A shaft swings by 180 degrees, and one part on it must press a roller valve at each end of the stroke. The shaft is 10 mm thick, with a flat 1 mm deep and 10 mm long. With the shaft at its first end the flat faces up.

The two valves lie level with the shaft's axis, on opposite sides. Each has a roller 8 mm in diameter and 6 mm wide. Sprung out, the roller's centre stands 16.5 mm from the axis. The plunger switches after 1.5 mm and bottoms at 3 mm; it must do the first and never the second. At both ends the shaft stands 3 degrees off level. Switching up to 30 degrees early is fine, because timers follow. In between, both valves must be free. There are 13 mm of shaft to sit on.

The valves are 180 degrees apart, just like the stroke, so a single nose can serve both. The base circle has a radius of 12 mm. It clears the sprung-out rollers by 0.5 mm, so neither valve is touched in mid-swing.

The nose rises 3 mm above it and presses the plunger 2.5 mm, safely past the switching point and 0.5 mm short of the bottom. It is rounded to 7 mm, so the 3 degree error costs only about 0.02 mm. The valve switches some 19 to 25 degrees before the end, within the limit. Straight flanks tangent to both arcs lift the roller smoothly and are easy to mill.

It is 8 mm thick, a little wider than the roller. The 10 mm bore is reamed and chamfered. One M4 thread, a quarter turn from the nose, lets a set screw bear on the shaft's flat, which fixes the angle. Mild steel, zinc-plated, is enough for a lightly sprung roller.

CAD program (CadQuery, mm):

```python
"""Trip cam. A tangent cam whose nose points to -X. The shaft runs along Z; its flat, which faces up at the first end, lies toward -Y"""

from math import asin, cos, sin
import cadquery as cq

SIDES = (-1, 1)
LEAD_IN = 0.5
ACTUATOR_SHAFT_D = 10
CAM_R = 12
CAM_LIFT = 3
CAM_NOSE_R = 7
CAM_T = 8

nose = CAM_R + CAM_LIFT - CAM_NOSE_R
flank = asin((CAM_R - CAM_NOSE_R) / nose)
heel = [(-CAM_R * sin(flank), s * CAM_R * cos(flank)) for s in SIDES]
toe = [(-nose - CAM_NOSE_R * sin(flank), s * CAM_NOSE_R * cos(flank)) for s in SIDES]

cam = (
    cq.Workplane("XY")
    .moveTo(*heel[0])
    .threePointArc((CAM_R, 0), heel[1])
    .lineTo(*toe[1])
    .threePointArc((-CAM_R - CAM_LIFT, 0), toe[0])
    .close()
    .extrude(CAM_T / 2, both=True)
    .faces(">Z")
    .workplane(origin=(0, 0, 0))
    .hole(ACTUATOR_SHAFT_D)
)

# The chamfer at the mouth of a bore.
cam = cam.edges("%CIRCLE").edges(cq.selectors.RadiusNthSelector(0)).chamfer(LEAD_IN)

cam = cam.cut(cq.Workplane("XZ").circle(4 / 2).extrude(2 * CAM_R))

result = cam
```
